A table-top theatre for story cards has this upright panel between cards and audience. Three hinged covers shut against it. Datum: middle of its foot; x across, y up, in mm.

- Match a body 405 wide and 315 high.
- Cards of 370 × 275 or 380 × 280 stand behind it at y = 15, up to 6 off-centre. Show at least 310 × 220 and keep them in.
- Rails behind bring 6 mm dowels, 5 proud, at x = ±48 and ±144, y = 7.5 and 307.5. Carrying puts 50 N through the upper ones.
- Hinge leaves, 25 long and 0.8 thick, reach 8.4 in from the edge at x = ±117.5 (top) and y = 50 and 200 (sides). Each has two 2 × 8 screws, 4.4 in and 16 apart, and pulls up to 31 N.
- A latch plate 42 wide turns in the opening about (0, 210), hanging 81 down. Stop it between 110° and 130°.
- Heated rooms; 300 a year.

The panel needs a large opening and must still hold small screws, so I rout it from 9 mm birch plywood, with stained faces.

The opening is 350 × 250 mm, from y = 25 to 275. It overlaps the smaller card by 10 mm at each side, and by 4 mm when the card lies fully off-centre. Its top edge also stops the latch: at 126° the plate's corner has risen 65 mm above its axis, to y = 275. The corners have a 15 mm radius, and a 3 mm bevel in front bares the pale wood.

Dowel holes are 6 mm deep, which gives glue 1 mm of room and leaves 3 mm of board. Hinge recesses are 0.8 mm deep, so the leaves lie flush, and 26 × 9.5 mm, about 1 mm larger than the leaf. Under them, 1.4 mm pilots run 6 mm deep; the screw points stop about 1 mm short of the back.

CAD program (CadQuery, mm):

```python
"""Front frame."""

import cadquery as cq

WIDTH, HEIGHT = 405, 315
PLY = 9  # board thickness
FRAME_BEVEL = 3
RAIL = 15
FRONT_WINDOW = (350, 250)
FRONT_WINDOW_Y = 150  # its middle; its top edge stops the latch
WINDOW_R = 15
DOWEL_D = 6
DOWEL_DEPTH = 6
DOWEL_X = [-144, -48, 48, 144]
RAIL_Y = [RAIL / 2, HEIGHT - RAIL / 2]
HINGE_T = 0.8  # leaf thickness
HINGE_K = 3.2  # knuckle diameter
HINGE_HX = [6.0, 6.0]  # each hole of a leaf: from the pin's axis
HINGE_HY = [-8, 8]  # each hole of a leaf: along the pin, from the middle
TOP_HINGE_X, SIDE_HINGE_Y = 117.5, (50, 200)
RECESS_L, RECESS_W, RECESS_R = 26, 9.5, 2  # along the edge, in from the edge, corner radius
RECESS_DEPTH = HINGE_T  # the hinge lies flush, which leaves the most wood for its screws
PILOT_D, PILOT_DEPTH = 1.4, 6
FLAP_HINGES = [cq.Location((x, HEIGHT, 0), (0, 0, 1), 90) for x in (-TOP_HINGE_X, TOP_HINGE_X)]
LEFT_HINGES = [cq.Location((-WIDTH / 2, y, 0), (0, 0, 1), 180) for y in SIDE_HINGE_Y]
RIGHT_HINGES = [cq.Location((WIDTH / 2, y, 0)) for y in SIDE_HINGE_Y]
HINGES = FLAP_HINGES + LEFT_HINGES + RIGHT_HINGES
PILOTS = [(HINGE_K / 2 - x, y) for x, y in zip(HINGE_HX, HINGE_HY)]
DOWELS = [(x, y) for y in RAIL_Y for x in DOWEL_X]


def hinge_seats(hinges, floor, into):
    """Recesses with their floor at z = floor, and pilot holes that run on along z, up (1) or down (-1)."""
    pilots = (
        cq.Workplane("XY", origin=(0, 0, floor))
        .pushPoints(PILOTS)
        .circle(PILOT_D / 2)
        .extrude(into * PILOT_DEPTH)
    )
    seat = (
        cq.Workplane("XY", origin=(0, 0, floor))
        .rect(2 * RECESS_W, RECESS_L)
        .extrude(-into * RECESS_DEPTH)
        .edges("|Z")
        .fillet(RECESS_R)
        .union(pilots)
    )
    return cq.Workplane(obj=cq.Compound.makeCompound([seat.val().moved(hinge) for hinge in hinges]))


window = (
    cq.Workplane("XY", origin=(0, FRONT_WINDOW_Y, 0))
    .rect(*FRONT_WINDOW)
    .extrude(PLY)
    .edges("|Z")
    .fillet(WINDOW_R)
)
dowel_holes = cq.Workplane("XY").pushPoints(DOWELS).circle(DOWEL_D / 2).extrude(DOWEL_DEPTH)

frame = (
    cq.Workplane("XY")
    .box(WIDTH, HEIGHT, PLY, centered=(True, False, False))
    .cut(window)
    .edges(cq.selectors.BoxSelector((1 - WIDTH / 2, 1, PLY - 0.1), (WIDTH / 2 - 1, HEIGHT - 1, PLY + 0.1)))
    .chamfer(FRAME_BEVEL)
    .cut(dowel_holes)
    .cut(hinge_seats(HINGES, PLY - RECESS_DEPTH, -1))
)

result = frame
```
